When a child holds the leg of a walking toy, this part must let the gear slip on the crank shaft instead of breaking something.

Interfaces, measured outward from the floor of the gear's pocket:
- Pocket in an acetal gear: 9.8 mm diameter, 2.65 mm deep, with twelve notches out to 5.25 mm radius. Seen from outside, each notch has a ramp over 13.5° of arc on its clockwise side and a flank over 2° on the other.
- Below the floor, a 4.15 mm bore 2.1 mm long.
- Steel shaft: hexagon, 2.0 mm across flats, through the whole part, to be held without play.
- A turning wheel passes 3.0 mm above the floor.

Performance:
- Carry peaks of 38 mN m; slip between 40 and 60 mN m in both directions.
- Greased; 155 rpm.
- 400,000 a year, with no adjustment at assembly.

Slip torque without adjustment means that the spring must be part of the moulding. Acetal is springy and, with grease, slides on the gear, so one piece does everything.

Three curved arms share the torque, about 15 mN m each, and balance their push on the hub. Each ends in a nose of 0.3 mm radius that stands 0.3 mm deep in its notch. Seen from outside, an arm runs anticlockwise from nose to root, so that the ramp is what pushes it toward its root; the steep flank would lock it there. The arm tapers from 1.7 mm at the root to 0.8 mm at the nose, which spreads the bending along it, and the root has a 0.4 mm fillet. I estimate slip at 44 to 53 mN m with 43 MPa in the arm, to be tested with grease.

The arms spring from spokes whose ends run 0.075 mm inside the pocket wall and so centre the gear. A 4 mm hub fills the bore below. The hexagon hole is 0.03 mm under the shaft's size for a light press, with a lead-in at its outer face. The body ends flush with the gear.

The part in build123d (millimetres):

```python
"""Clutch. z points outward, and the floor of the gear's pocket is at z = 2.2."""

import math
from functools import cache
from build123d import *

PLAY = 0.2
PIVOT_PLAY = 0.15
GRIP = 0.03  # the hexagon hole is so much smaller than the shaft, for a light press
SHAFT_AF = 2
SHAFT_X = 0.1
OUTPUT_X = (0.1, 1.4, 2.2, 4.85)
CLUTCH_POCKET_D = 9.8
CLUTCH_HUB_D = 4
CLUTCH_ARMS = 3
ARM_R, ARM_TIP_T, ARM_ROOT_T, ARM_ANGLE, SPOKE_ANGLE, SPOKE_FOOT = 4.7, 0.8, 1.7, 82, 102, (70, 122)  # angles count from the nose
NOSE_R, NOSE_D = 4.9, 0.6  # the nose stands 0.3 deep in its notch


def polar(r, degrees, centre=(0, 0)):
    return centre[0] + r * math.cos(math.radians(degrees)), centre[1] + r * math.sin(math.radians(degrees))


def outline(points):
    """A flat face through the points, facing +z."""
    area = sum(a[0] * b[1] - a[1] * b[0] for a, b in zip(points, [*points[1:], points[0]]))
    return Face(Wire.make_polygon(points if area > 0 else points[::-1]))


def turned(*profile):
    """A solid of revolution about z from (radius, z) points."""
    with BuildPart() as part:
        revolve(Plane.XZ * outline(profile), axis=Axis.Z)
    return part.part


def peg(d0, z0, d1, z1, lead=0):
    """A cone from z0 to z1, with a lead-in at its z1 end."""
    tip = [(d1 / 2, z1 - math.copysign(lead, z1 - z0)), (d1 / 2 - lead, z1)] if lead else [(d1 / 2, z1)]
    return turned((0, z0), (d0 / 2, z0), *tip, (0, z1))


def clutch_arm():
    """A tapered spring with its nose, on a spoke whose end centres the output gear."""
    guide, middle = (CLUTCH_POCKET_D - PIVOT_PLAY) / 2, (ARM_TIP_T + ARM_ROOT_T) / 2
    with BuildSketch() as arm:
        with BuildLine():
            ThreePointArc(polar(ARM_R, 0), polar(ARM_R, ARM_ANGLE / 2), polar(ARM_R, ARM_ANGLE))
            Line(polar(ARM_R, ARM_ANGLE), polar(guide, ARM_ANGLE + 1))
            RadiusArc(polar(guide, ARM_ANGLE + 1), polar(guide, SPOKE_ANGLE), -guide)
            Polyline(polar(guide, SPOKE_ANGLE), *[polar(CLUTCH_HUB_D / 2, angle) for angle in SPOKE_FOOT[::-1]], polar(ARM_R - ARM_ROOT_T, ARM_ANGLE))
            ThreePointArc(polar(ARM_R - ARM_ROOT_T, ARM_ANGLE), polar(ARM_R - middle, ARM_ANGLE / 2), polar(ARM_R - ARM_TIP_T, 0))
            Polyline(polar(ARM_R - ARM_TIP_T, 0), (ARM_R - ARM_TIP_T, -NOSE_D / 2), (NOSE_R, -NOSE_D / 2), polar(ARM_R, 0))
        make_face()
        fillet(arm.vertices().sort_by_distance(polar(ARM_R - ARM_ROOT_T, ARM_ANGLE))[0], 0.4)
        with Locations((NOSE_R, 0)):
            Circle(NOSE_D / 2)
    return arm.sketch


@cache
def make_clutch():  # greased, its arms click out of the output gear's notches at 44 to 53 mN m either way, bent to 43 MPa
    back, face = OUTPUT_X[2] + 0.1, OUTPUT_X[3]
    with BuildPart() as clutch:
        with BuildSketch(Plane.XY.offset(back)):
            Circle(CLUTCH_HUB_D / 2 + PLAY)
            with PolarLocations(0, CLUTCH_ARMS):
                add(clutch_arm())
        extrude(amount=face - back)
        add(peg(CLUTCH_HUB_D, back, CLUTCH_HUB_D, SHAFT_X, 0.2))
        with BuildSketch():
            RegularPolygon((SHAFT_AF - GRIP) / 2, 6, major_radius=False)
        extrude(amount=face, mode=Mode.SUBTRACT)
        add(peg(SHAFT_AF + 0.7, face, SHAFT_AF - 0.3, face - 0.5), mode=Mode.SUBTRACT)
    return clutch.part


result = make_clutch()
```
